- Carries the coloured side window of an oil lamp, and opens so that a match can reach the wick.
- Datum: the window's centre on the wall's outer face; "ahead" is toward the lens.
- Wall opening: 28.5 mm high, from 14.3 mm behind to 10 mm ahead. A slot through its height, 6 mm wide, 34.8 mm high and centred on the datum, makes room for the window frame's tabs.
- Hinge: 1.5 mm upright pin, 14.3 mm behind and 1.5 mm off the wall. Wall knuckles leave 8.9 mm between them.
- Window frame: 34 x 25 mm, with a pane of 24 x 16 mm. Two 4 mm tabs, above and below, bend over behind the flap.
- Spring clip: 9 mm high, centred 9 mm below. Its upright is 14.1 mm ahead, and its nose reaches back to 12.4 mm, to hold an edge about 5 mm off the wall.
- The open front door comes to rest against this piece at centre height, 20.8 mm ahead and 8.1 mm off the wall, with about 50 N.
- Fingers open it at about 7 N. Hot, sooty, wet. 50,000 a year.

One folded pressing can be hinge leaf, frame seat, striker and handle. I use hard 0.6 mm steel strip with a yield of 415 MPa, tinned and japanned, from a progressive die.

The plate matches the frame at 34 x 25 mm and is notched for its tabs. It laps the opening by 2.5 mm in front and, beside the notches, by 2.75 mm above and below. An 8.5 mm knuckle curls round the pin.

In front, two strips leave the plate at different heights. The lower, 7 mm wide, turns up into the striker, 5.1 mm high, under the clip's nose. The upper, 11.5 mm wide, runs on along the wall, rises and ends in a 4 mm lip for the fingers.

The open door bears on that lip, 1.3 mm from the middle of the upright and 2.3 mm ahead of where the foot's bend leaves the wall. The bending stress is greatest at the start of that bend, 50 x 2.3 / 0.69 = 167 MPa. The strip behind it stands on the wall, so the push goes into the body, and the hinge only holds the plate down with 50 x 2.3 / 32.8 = 3.5 N.

The part in CadQuery (millimetres):

```python
"""Window flap. From the window's centre on the wall's outer face, x points up, y ahead and z out of the wall."""

import math

import cadquery as cq

T = 0.4
DOOR_T = 0.6
DRAW_R = 1.0
RUN, GAP = 0.15, 0.4  # play a side in pivots, and between stampings that pass each other
CURL = 270
TAB_W = 4
PIN_D = 1.5
PIN_OUT = DOOR_T + PIN_D / 2 + RUN
FONT_CATCH_H = 22
BODY_D = 42
AXIS_H, MID_Y = 31, BODY_D / 2  # the flame's centre
FRAME_H = 34
FRAME_W = 25
FRAME_CORNER = 4
PANE_H = 24
PANE_W = 16
WINDOW_PIN_Y = 6.7
WINDOW_KNUCKLE = 8.5
TONGUE_Y, TONGUE_W, TONGUE_H = 13.7, 7, 5.1  # the clip's striker, at the flap's free edge
GRIP_W, GRIP_H, GRIP_Y, GRIP_LIP, GRIP_RISE = 11.5, 7.8, 19.5, 4, 2  # the open door's bezel stops on the flap's grip


def around_pin(radius, angle):
    """A point around the knuckle's axis, in the YZ plane."""
    a = math.radians(angle)
    return WINDOW_PIN_Y - MID_Y + radius * math.cos(a), PIN_OUT + radius * math.sin(a)


def pane():
    return cq.Workplane("XY").rect(PANE_H, PANE_W).extrude(DOOR_T).edges("|Z").fillet(FRAME_CORNER / 2)


t, striker = DOOR_T, TONGUE_Y - DOOR_T / 2
root = FRAME_W / 2 - t
outer, inner = DRAW_R + t / 2, DRAW_R - t / 2  # the two faces of a bend

frame = (
    cq.Workplane("XY")
    .rect(FRAME_H, FRAME_W)
    .extrude(t)
    .edges("|Z")
    .fillet(FRAME_CORNER)
    .cut(pane())
    .cut(cq.Workplane("XY").rarray(FRAME_H, 1, 2, 1).rect(2 * T + GAP, TAB_W + GAP).extrude(t))
)

knuckle = (
    cq.Workplane("YZ")
    .moveTo(-FRAME_W / 2, 0)
    .lineTo(*around_pin(PIN_OUT, -90))
    .threePointArc(around_pin(PIN_OUT, -90 - CURL / 2), around_pin(PIN_OUT, -90 - CURL))
    .lineTo(*around_pin(PIN_OUT - t, -90 - CURL))
    .threePointArc(around_pin(PIN_OUT - t, -90 - CURL / 2), around_pin(PIN_OUT - t, -90))
    .lineTo(-FRAME_W / 2, t)
    .close()
    .extrude(WINDOW_KNUCKLE / 2, both=True)
)

tongue = (
    cq.Workplane("YZ")
    .workplane(offset=FONT_CATCH_H - AXIS_H)
    .moveTo(root, 0)
    .lineTo(striker - DRAW_R, 0)
    .tangentArcPoint((outer, outer))
    .lineTo(striker + t / 2, TONGUE_H)
    .lineTo(striker - t / 2, TONGUE_H)
    .lineTo(striker - t / 2, outer)
    .tangentArcPoint((-inner, -inner))
    .lineTo(root, t)
    .close()
    .extrude(TONGUE_W / 2, both=True)
)

grip = (
    cq.Workplane("YZ")
    .workplane(offset=GRIP_RISE)
    .moveTo(root, 0)
    .lineTo(GRIP_Y - DRAW_R, 0)
    .tangentArcPoint((outer, outer))
    .lineTo(GRIP_Y + t / 2, GRIP_H - DRAW_R)
    .tangentArcPoint((inner, inner))
    .lineTo(GRIP_Y + GRIP_LIP, GRIP_H - t / 2)
    .lineTo(GRIP_Y + GRIP_LIP, GRIP_H + t / 2)
    .lineTo(GRIP_Y + DRAW_R, GRIP_H + t / 2)
    .tangentArcPoint((-outer, -outer))
    .lineTo(GRIP_Y - t / 2, outer)
    .tangentArcPoint((-inner, -inner))
    .lineTo(root, t)
    .close()
    .extrude(GRIP_W / 2, both=True)
)

result = frame.union(knuckle).union(tongue).union(grip)
```
